Between the frame floor of a 110 kg helicopter and its landing legs there is a gap of 30 mm, and this part fills it. One sits across the craft at the front legs, one at the rear.

Measured from the craft's centre line, two flat legs, 30 mm wide and 10 mm thick, start at x = ±15 and run outward underneath. M6 bolts at x = ±35 and ±90 pass through leg, beam and floor into a plate above. The floor is 2 mm sheet, and the plate stands on it on edge, along the row of bolts; it is 12 mm thick at the front legs and 15 mm at the rear. The floor is 224 mm wide, and the beam should not stick out past it.

In a hard landing the ground pushes each front leg up with 690 N at x = 375, so the leg levers against the beam's outer end. It gets wet and muddy. We need 240 a year.

The leg pivots on the beam's end, so a longer beam shortens the lever. I make it 220 mm long, just inside the floor's edge. The lever is then 375 - 110 = 265 mm and the moment 183 N m. Shared by the two bolts in proportion to their distance from that end, the pull is about 2.3 kN on the inner one and 0.6 kN on the outer. With the ground's push, the end is squeezed with about 3.6 kN.

A solid bar of 30 × 30 mm in 6061-T6 fills the gap exactly and is as wide as the leg. Square tube with 3 mm walls would save 0.33 kg on each beam. Its two upright walls carry the squeeze and the bolts' clamping force up from the leg. Over the last 15 mm they offer 2 × 3 × 15 = 90 mm², so the squeeze alone gives them about 40 MPa. But the front plate above the floor is only 12 mm thick and stands between them, so the tube's top wall has to bend. Half the squeeze, 1.8 kN, acts 13.5 - 6 = 7.5 mm outside the plate's face and makes 13.5 N m. Even if the tube's corners take half of that, 6.75 N m on 15 × 3² / 6 = 22.5 mm³ is 300 MPa, and 6061-T6 yields at about 240 to 275 MPa. The bolts' clamping force bends the wall the same way.

So the tube is too weak on top. The solid bar weighs 0.52 kg, and the squeeze presses on 12 × 15 = 180 mm² of it under the plate, with 20 MPa.

Sawing and four through holes of 6.6 mm make the whole shape.

CAD program (CadQuery, mm):

```python
"""Leg beam. It lies along z, which is the brief's x; y points up, and the origin is the beam's middle."""

import cadquery as cq

TRAY_X = 110
LEG_W = 30
LEG_BOLT_XS = (35, 90)


def leg_beam_holes():
    return [(0, s * x) for s in (1, -1) for x in LEG_BOLT_XS]


beam = (
    cq.Workplane("XY")
    .box(LEG_W, LEG_W, 2 * TRAY_X)  # solid, to bear under the plate
    .faces("<Y")
    .workplane(origin=(0, 0, 0))
    .pushPoints(leg_beam_holes())
    .hole(6.6)
)

result = beam
```
